A microscope's rubber feet are fixed by screws that also hold its bottom plate. Rubber alone would let those screws work loose, so each needs a rigid distance piece.

- It stands in the foot's hole, 4.2 to 4.3 mm wide, through a rubber web 3 mm thick.
- An M3 pan-head screw passes through it. The head is 5.6 mm across.
- Its upper end bears on a 1.2 mm steel plate with a 3.4 mm hole. Behind the plate is a tapped boss of the cast frame.
- The screw must tighten solidly onto the frame, and the rubber must still be gripped without being crushed.
- Indoor use at 5 to 40 °C, with occasional 70% ethanol.
- 16,000 a year, at the lowest cost.

The length decides how this piece works. At 2.7 mm it is 0.3 mm shorter than the rubber web, so the screw head squeezes the rubber by a tenth and then stops on metal. From there the tightening force runs through bush, plate and boss, and creep in the rubber can't loosen the screw. A bush of 3 mm or more would leave the foot loose.

The outside is 4.2 mm, to fill the foot's hole. It also exceeds the plate's 3.4 mm hole, so the bush can't slip into it. The head reaches 0.7 mm beyond the bush all round, and that ring holds the rubber. The 3.2 mm bore clears the M3 thread and leaves a 0.5 mm wall.

A plain ring needs no turning: it is sawn from brass tube and tumbled to take off the burrs. Brass doesn't rust when the stand is wiped.

The part in OpenSCAD (millimetres):

```openscad
// Foot bush, drawn at its place in the 7 mm high foot: z = 0 is the foot's underside, and the screw's head bears on the lower end.

$fn = 96;

FOOT_H = 7;
FOOT_BUSH = [4.2, 3.2, 4.3, FOOT_H];  // outside, bore and ends; the screw bears on it and squeezes the rubber a tenth

eps = 0.01;

// A round boss or hole, d across from z0 to z1.
module disc(d, z0, z1) {
    translate([0, 0, z0])
        cylinder(d = d, h = z1 - z0);
}

module spacer(size) {
    difference() {
        disc(size[0], size[2], size[3]);
        disc(size[1], size[2] - eps, size[3] + eps);
    }
}

spacer(FOOT_BUSH);
```
